This skin closes the underside of a drone's left inner wing panel, between body and outer panel. Ribs and a rigid foam core back it everywhere except at the boom and the outer joint; carbon spars carry the bending. Datum: chord plane, x outboard from the aircraft's middle, y forward; mm.

- Neighbouring panels end at x 235 and 1,045; leave a seam at each. The outer panel slopes down 1° from the chord plane at x 1,045, so below that plane its end leans inboard.
- Leading edge y 165 at the root, 135.5 at the outer end; trailing edge −330 and −265.5.
- Surface deepest at 20% of the chord (3.8% of it plus 1.8 mm), straight behind 36%.
- Meets the upper skin at the chord plane.
- Passing through: two boom seats of 21 diameter at x 825, y 109.6 and −196.5; a plug of 14 × 70 at x 796, y −55.8; the 4 mm thread of a lock knob (its 8 mm neck stays about 3 mm below the skin) at x 1,029.4, y −115.
- Air pressure 570 Pa, sun and rain.
- 60 a year.

With spars for the bending and foam against buckling, the skin can be thin: 1.2 mm ASA, which stands up to sun. The lower half of the wing is a shallow dish, about 21 mm deep at the root, and everything below the chord plane opens toward the tool's pull. So I vacuum-form it and rout the edges.

It stops 0.09 below the chord plane to leave room for glue against the upper skin. Each end leaves 0.6 mm to the next panel at the chord plane, so that panels meet on their pins and not on their skins. At the outer end the next panel's 1° slope narrows that to 0.3 mm at the deepest point, 17 mm down; the skins still clear, but that edge may be routed short and never long.

The openings follow what passes through. The boom seats get 22.2 mm holes and the plug a 15 × 71 slot, about half a millimetre all round, because the boom's load must go into its rib and never into the sheet. The knob's thread gets a 10 mm hole.

The part in FreeCAD (millimetres):

```python
"""Left inner lower skin. Here x runs to the right wing, so this skin lies at negative x."""

import math
import FreeCAD as App
import Part
from FreeCAD import Vector

SKIN = 1.2
PARTING = 0.09  # each half of a shell stops short of its parting plane, for the glue
SEAM = 0.6  # gap where skins part for transport or service
EDGE, EDGE_BREAK = 1.8, 0.6  # half the thickness of a trailing edge; its broken corner
ROOT_X = 235
JOINT_X = 1045
TIP_X = 2346
WING_Z = 496
INCIDENCE = 3
ROOT_LE, ROOT_TE, TIP_LE, TIP_TE = 165, -330, 88, -162
WING_LOWER = (0.038, 0.2, 0.36)  # shares of the chord: height, place of the crest, start of the flat
JOINT_LOCK_AT = (-115, 6)
LOCK_REACH = 15
HANGER_Y = (110, -196)
HANGER_FLANGE = 21
HANGER_FLATS = (491.5, 482)
FEED_X = 29
FEED_Y = -55
FEED_Z = 28.6
FEED_PLUG = (14, 70)
BOOM_X = 825
BOOM_Z = 450
ON_WING = App.Placement(Vector(0, 0, WING_Z), App.Rotation(Vector(1, 0, 0), INCIDENCE))  # the chord plane


def spaced(a, b, steps):
    return [a + (b - a) * k / steps for k in range(steps + 1)]


def foil_point(chord, foil, t):
    """(Distance behind the leading edge, height); t runs from 0 at the nose over 1 at the crest to 2 at the trailing edge.

    Half an aerofoil: an elliptic nose, a parabola from the crest, then flat to the trailing edge.
    """
    height, crest, flat = foil
    if t < 1:
        return crest * chord * (1 - math.cos(t * math.pi / 2)), (height * chord + EDGE) * math.sin(t * math.pi / 2)
    pace = crest * math.pi / 2
    s = crest + pace * (t - 1) + (1 - crest - pace) * (t - 1) ** 2
    run = min(s, flat) - crest
    drop = (run**2 + 2 * run * max(s - flat, 0)) / ((flat - crest) * (2 - flat - crest))
    return s * chord, EDGE + height * chord * (1 - drop)


def section(x):
    """Leading and trailing edge at x, on a straight taper from root to tip."""
    t = (x - ROOT_X) / (TIP_X - ROOT_X)
    return ROOT_LE + (TIP_LE - ROOT_LE) * t, ROOT_TE + (TIP_TE - ROOT_TE) * t


def outside(x, t):
    le, te = section(x)
    back, height = foil_point(le - te, WING_LOWER, t)
    return Vector(x, le - back, -height)


def surface_point(x, t, inset=0.0):
    if not inset:
        return outside(x, t)
    along = outside(x + 0.5, t) - outside(x - 0.5, t)
    normal = along.cross(outside(x, t + 1e-3) - outside(x, t - 1e-3)).normalize()
    return outside(x, t) - Vector(0, normal.y, normal.z) * (inset / (1 - normal.x**2))


def half(x, inset=0.0, under=0.0):
    """The outline of the lower half. The outer corner of the trailing edge is broken; under carries the outline on past the chord."""
    stations = [-1 / 14] * bool(under) + spaced(0, 1, 14)[:-1] + spaced(1, 1.96, 13)
    points = [surface_point(x, t, inset) for t in stations]
    curve = Part.BSplineCurve()
    curve.interpolate(Points=points, Parameters=[float(k) for k in range(len(points))])

    sweep = math.hypot(1, section(x + 0.5)[1] - section(x - 0.5)[1])
    tail = section(x)[1] + inset * sweep
    if inset:
        corner = [(0, EDGE - inset + 0.15)]
    else:
        corner = [(EDGE_BREAK * sweep, EDGE + 0.1), (0, EDGE - EDGE_BREAK)]
    corners = [Vector(x, tail + ahead, -height) for ahead, height in [*corner, (0, -under)]]
    closing = Part.makePolygon([points[-1], *corners, points[0]])
    return Part.Wire([curve.toShape(), *closing.Edges])


def body(x0, x1, inset=0.0, under=0.0):
    return Part.makeLoft([half(x, inset, under) for x in (x0, x1)], True, True)


def in_wing(x, y, z):
    at = ON_WING.inverse().multVec(Vector(x, y, z))
    return at.x, at.y


def round_opening(x, y, radius):
    return Part.makeCylinder(radius, 100, Vector(x, y, -50))


x0, x1 = ROOT_X + SEAM, JOINT_X - SEAM
blank = body(x0, x1).cut(body(x0 - 5, x1 + 5, SKIN, 1))

# Where the lower half ends
blank = blank.cut(Part.makeBox(1100, 600, 10, Vector(0, -400, -PARTING)))

# Openings, routed out straight along the pull
waste = [round_opening(*in_wing(BOOM_X, y, flat), HANGER_FLANGE / 2 + 0.6) for y, flat in zip(HANGER_Y, HANGER_FLATS)]

feed_x, feed_y = in_wing(BOOM_X - FEED_X, FEED_Y, BOOM_Z + FEED_Z)
width, length = FEED_PLUG[0] + 1, FEED_PLUG[1] + 1
feed = Part.makeBox(width, length, 100, Vector(feed_x - width / 2, feed_y - length / 2, -50))
waste.append(feed.makeFillet(2, [e for e in feed.Edges if e.BoundBox.ZLength > 99]))

waste.append(round_opening(JOINT_X - SEAM - LOCK_REACH, JOINT_LOCK_AT[0], 5))

right = blank
for opening in waste:
    right = right.cut(opening)

left = right.mirror(Vector(0, 0, 0), Vector(1, 0, 0))

result = left
Part.show(result)
```
